- Carries the rear fixed knife of a granulator on a machined deck.
- Datum: on the deck under the rotor axis, x along the rotor, seat toward −y, z up.
- Knife: 303.7 x 55 x 20, edge 127.2 from the axis, back at 182.2. Its underside is 57.2 above the deck at x 0 and falls 2.5° toward +x. The rotor's knives come up from below and cut against that underside.
- Knife bolts: four M12 from above, at x ±40 and ±120, y −163. Two M8 screws at x ±135 push the knife forward after regrinding.
- Deck: 16 thick, holes for three M12 at x 0 and ±80, y −163, and two 10 mm dowels at x ±100, y −176.
- Side plates are bolted to both ends, at x ±152, by one M10 each at y −154, z 14.
- Load: 10 kN upward at the knife's edge.
- 200 a year.

The load tries to tip the block about its rear edge, so I put that edge well back, at y −195. The deck bolts then carry 10 kN x 68/32 = 21 kN, or 7 kN per M12 when the cut is at the middle.

The front face stands at y −140. That leaves 13 mm of the knife's underside bare, where the cut takes place.

I mill the block from C45 flat bar, whose threads stand repeated knife changes better than mild steel. The M12 threads are 23 deep. Each hole with its drill point is 31 deep, so upper and lower holes in line would meet in a block 57 high. The given pitches keep them 40 apart.

Behind the knife two lugs rise 20 high and 11 thick, tapped for the adjusters. Between them, over 176 mm, the rear is cut down to the seat, so chips can be brushed out.

The model, in CadQuery:

```python
"""Rear knife seat."""

from math import cos, radians, sin
import cadquery as cq

PITCH = {10: 1.5, 12: 1.75}
TAP_DRILL = {10: 8.5, 12: 10.2}
DRILL_POINT = 0.3  # length of a drill's cone, in diameters
PLATE_T = 15
HALF = 152  # half the width of chamber, throat and mouth
WALL_X = HALF + PLATE_T
CHEEK_BOLT_EDGE = 14
BEARING_H = 57.2
CUT_R = 127
SLANT = 2.5
BED_KNIFE_T = 20
BED_SCREW_X, BED_SCREW_R = (-120, -40, 40, 120), 163
SEAT_NOSE, SEAT_BACK, SEAT_LUG_X, SEAT_LUG_Y, SEAT_CHAMFER = 140, 195, 88, 184, 1.5
SEAT_BOLTS, SEAT_PINS, SEAT_PIN_D, SEAT_PIN_L = [(x, -BED_SCREW_R) for x in (-80, 0, 80)], [(x, -176) for x in (-100, 100)], 10, 30
ADJUSTER_X = 135


def cut_at(body, tool, places):
    """Cuts the tool from the body at each of the places."""
    for place in places:
        body = body.cut(tool.val().moved(place))
    return body


def blind_threads(body, d, depth, places):
    """Tapped holes that run down from the places; the core is drilled three pitches deeper."""
    core, floor = TAP_DRILL[d] / 2, -depth - 3 * PITCH[d]
    tool = (
        cq.Workplane("XZ")
        .polyline([(0, 0), (d / 2, 0), (d / 2, -depth), (core, -depth), (core, floor), (0, floor - DRILL_POINT * TAP_DRILL[d])])
        .close()
        .revolve(360, (0, 0), (0, 1))
    )
    return cut_at(body, tool, places)


def blind_holes(body, d, depth, places):
    """Drilled or reamed holes that run down from the places."""
    tool = (
        cq.Workplane("XZ")
        .polyline([(0, 0), (d / 2, 0), (d / 2, -depth), (0, -depth - DRILL_POINT * d)])
        .close()
        .revolve(360, (0, 0), (0, 1))
    )
    return cut_at(body, tool, places)


def from_below(x, y):
    """A place on the underside whose z points down."""
    return cq.Location((x, y, 0), (180, 0, 0))


# Where the rear bed knife lies, from the deck's bed
face = cq.Location(
    (BED_KNIFE_T / 2 * sin(radians(SLANT)), 0, BEARING_H + BED_KNIFE_T / cos(radians(SLANT))), (0, SLANT, 0)
) * cq.Location((0, 0, -BED_KNIFE_T))

# Space above the slanted seat and its lugs
clearance = (
    cq.Workplane("YZ")
    .polyline([(0, 0), (-SEAT_LUG_Y, 0), (-SEAT_LUG_Y, BED_KNIFE_T), (SEAT_CHAMFER - SEAT_BACK, BED_KNIFE_T),
               (-SEAT_BACK, BED_KNIFE_T - SEAT_CHAMFER), (-SEAT_BACK, CUT_R), (0, CUT_R)])
    .close()
    .extrude(WALL_X, both=True)
)

# Gap between the lugs
gap = (
    cq.Workplane("XY")
    .box(2 * SEAT_LUG_X, SEAT_BACK - SEAT_LUG_Y, BED_KNIFE_T, centered=(True, False, False))
    .translate((0, -SEAT_BACK, 0))
)

# Adjuster holes through the lugs
adjusters = (
    cq.Workplane("XZ", origin=(0, -SEAT_LUG_Y, 0))
    .pushPoints([(s * ADJUSTER_X, BED_KNIFE_T / 2) for s in (-1, 1)])
    .circle(8 / 2)
    .extrude(SEAT_BACK - SEAT_LUG_Y)
)

seat = (
    cq.Workplane("XY")
    .box(2 * HALF, SEAT_BACK - SEAT_NOSE, 2 * BEARING_H, centered=(True, False, False))
    .translate((0, -SEAT_BACK, 0))
)
for tool in (clearance, gap, adjusters):
    seat = cut_at(seat, tool, [face])

seat = blind_threads(seat, 12, 23, [face * cq.Location((x, -BED_SCREW_R, 0)) for x in BED_SCREW_X] + [from_below(*bolt) for bolt in SEAT_BOLTS])
seat = blind_holes(seat, SEAT_PIN_D, SEAT_PIN_L - PLATE_T + 3, [from_below(*pin) for pin in SEAT_PINS])
seat = blind_threads(seat, 10, 18, [cq.Location((s * HALF, -SEAT_NOSE - CHEEK_BOLT_EDGE, CHEEK_BOLT_EDGE), (0, s * 90, 0)) for s in (-1, 1)])

result = seat
```
